Two of a small quadcopter's four propellers turn anticlockwise seen from above, which makes 200,000 of these a year. Each must lift 0.48 N at about 9,100 rpm from some 5 mN m, and survive up to 14,800 rpm and knocks against furniture. It sits on a motor 18.5 mm across, whose top face is the datum: a stub of 3.4 mm with two flats 2.6 apart rises 2.5 mm and is tapped M1.6 for a screw with a 3.2 x 1.3 head. A press-in cap with a 5.4 mm spigot, 2.2 long, and a 7.7 mm rim covers that screw, and the owner must be able to lift it with a screwdriver. The nearest rotor's centre is 118 mm away. On the inner side the blades sweep over the airframe's deck, which lies about 4.5 mm below them.

PA6 is tough enough to bend in a knock, and moulding gives the twisted blade at no extra cost per piece.

Two blades of 105 mm across leave 13 mm to the neighbouring disc; a large disc needs less power for the same lift. The chord peaks at 15 mm at 28 mm radius. The angle falls from 28 degrees near the hub to 13.5 at the tip, since the tip moves faster. Thickness falls from about 1.9 mm at the hub to 0.9 at the tip, and the tips rise 2.3 mm by coning.

The hub is 7.8 across. Its flatted socket has 0.06 of clearance on the stub and carries the torque, so the screw only holds it down, on 1.1 mm of plastic. Above that is a 5.4 bore, 2.5 deep, for the screw's head and the cap. Two notches 0.7 deep in the hub's rim let a blade under the cap.

CAD program (CadQuery, mm):

```python
"""Propeller CCW. z = 0 is the motor's mounting face; the brief's datum, the motor's top face, is at z = 9.7 (BELL_TOP)."""

import math
import cadquery as cq

BELL_TOP = 9.7
STUB_D, STUB_FLATS, STUB_TOP = 3.4, 2.6, 12.2
PROP_HUB_D = 7.8
PROP_FOOT = 9.9
PROP_SEAT = 13.3
PROP_TOP = 15.8
CAP_BORE = 5.4
PRY_NOTCH = (2.2, 0.7)
BLADE_Z, CONING = 13.8, 2.3
BLADE = [  # radius, chord, thickness, angle
    (2.9, 4.2, 2, 24), (7, 6.6, 1.7, 28), (13, 11.4, 1.4, 28), (20, 14.2, 1.25, 24), (28, 15, 1.15, 21),
    (36, 14.2, 1.1, 18.5), (43, 11.6, 1.05, 16.5), (48, 8.2, 1, 15), (51, 4.8, 0.95, 14), (52.5, 2, 0.9, 13.5),
]
# Shares of the seven poles of a uniform cubic B-spline in its points at the knots 0 to 4
KNOT_SHARES = [
    (1, 0, 0, 0, 0, 0, 0),
    (0, 1 / 4, 7 / 12, 1 / 6, 0, 0, 0),
    (0, 0, 1 / 6, 2 / 3, 1 / 6, 0, 0),
    (0, 0, 0, 1 / 6, 7 / 12, 1 / 4, 0),
    (0, 0, 0, 0, 0, 0, 1),
]


def flatted(d, flats, z0, z1):
    """A round with two flats that face along y."""
    level = cq.Workplane("XY", origin=(0, 0, z0))
    return level.circle(d / 2).extrude(z1 - z0).intersect(level.rect(2 * d, flats).extrude(z1 - z0))


def eased(rows, count=36):
    """Rows at even steps, on curves that pass through the given ones and never overshoot them."""
    steps = [math.dist(a[:3], b[:3]) for a, b in zip(rows, rows[1:])]
    rates = [[(v - u) / h for u, v in zip(a, b)] for a, b, h in zip(rows, rows[1:], steps)]
    slopes = [rates[0], *([2 * p * q / (p + q) if p * q > 0 else 0 for p, q in zip(a, b)] for a, b in zip(rates, rates[1:])), rates[-1]]
    for i in range(count):
        s, k = i * sum(steps) / (count - 1), 0
        while k < len(steps) - 1 and s > steps[k]:
            s, k = s - steps[k], k + 1
        t, h = s / steps[k], steps[k]
        yield [(1 + 2 * t) * (1 - t) ** 2 * a + t * (1 - t) ** 2 * h * p + t * t * (3 - 2 * t) * b + t * t * (t - 1) * h * q
               for a, b, p, q in zip(rows[k], rows[k + 1], slopes[k], slopes[k + 1])]


def blade_plane(radius, angle):
    """A blade station: its x lies along the chord, toward the leading edge."""
    rise = math.radians(angle)
    return cq.Plane(
        origin=(radius, 0, BLADE_Z + CONING * radius / BLADE[-1][0]),
        xDir=(0, math.cos(rise), math.sin(rise)),
        normal=(1, 0, 0),
    )


def aerofoil(plane, chord, thick):
    """A section with a round nose, a full back and a blunt trailing edge."""
    back = [(0.5, 0), (0.5, 0.45), (0.3, 0.8), (0, 0.8), (-0.3, 0.5), (-0.5, 0.35), (-0.5, 0)]
    face = [(-0.5, 0), (-0.5, -0.25), (-0.3, -0.25), (0, -0.2), (0.3, -0.25), (0.5, -0.35), (0.5, 0)]
    section = cq.Workplane(plane)
    for poles in (back, face):
        poles = [(u * chord, v * thick) for u, v in poles]
        points = [tuple(sum(w * p[i] for w, p in zip(shares, poles)) for i in (0, 1)) for shares in KNOT_SHARES]
        tangents = [tuple(3 * (b[i] - a[i]) for i in (0, 1)) for a, b in (poles[:2], poles[-2:])]
        section = section.spline(points, tangents=tangents, parameters=[0.0, 1.0, 2.0, 3.0, 4.0], scale=False)
    return section.wire().val()


blade = cq.Workplane(obj=cq.Solid.makeLoft(
    [aerofoil(blade_plane(r, angle), chord, thick) for r, chord, thick, angle in eased(BLADE, 16)]
))

prop = (
    cq.Workplane("YZ")
    .polyline([
        (0, PROP_FOOT), (PROP_HUB_D / 2 - 0.08, PROP_FOOT), (PROP_HUB_D / 2, BLADE_Z),
        (PROP_HUB_D / 2 - 0.04, PROP_TOP), (0, PROP_TOP),
    ])
    .close()
    .revolve(360, (0, 0), (0, 1))
    .union(blade)
    .union(blade.rotate((0, 0, 0), (0, 0, 1), 180))
)

prop = prop.cut(flatted(STUB_D + 0.06, STUB_FLATS + 0.06, BELL_TOP - 1, STUB_TOP))
prop = prop.cut(cq.Workplane("XY", origin=(0, 0, BELL_TOP)).circle(1.8 / 2).extrude(PROP_TOP - BELL_TOP))

# A cored hole with a lead-in at its mouth
cap_bore = (
    cq.Workplane("XZ")
    .polyline([
        (0, PROP_TOP + 0.01), (CAP_BORE / 2 + 0.2, PROP_TOP + 0.01), (CAP_BORE / 2, PROP_TOP - 0.2),
        (CAP_BORE / 2, PROP_SEAT), (0, PROP_SEAT),
    ])
    .close()
    .revolve(360, (0, 0), (0, 1))
)
prop = prop.cut(cap_bore)

# A screwdriver lifts the cap at these notches
notch = (
    cq.Workplane("XY", origin=(0, 0, PROP_TOP + 0.1))
    .rect(PRY_NOTCH[0], PROP_HUB_D + 1)
    .extrude(-(PRY_NOTCH[1] + 0.1), taper=3)
)
prop = prop.cut(notch)

result = prop
```
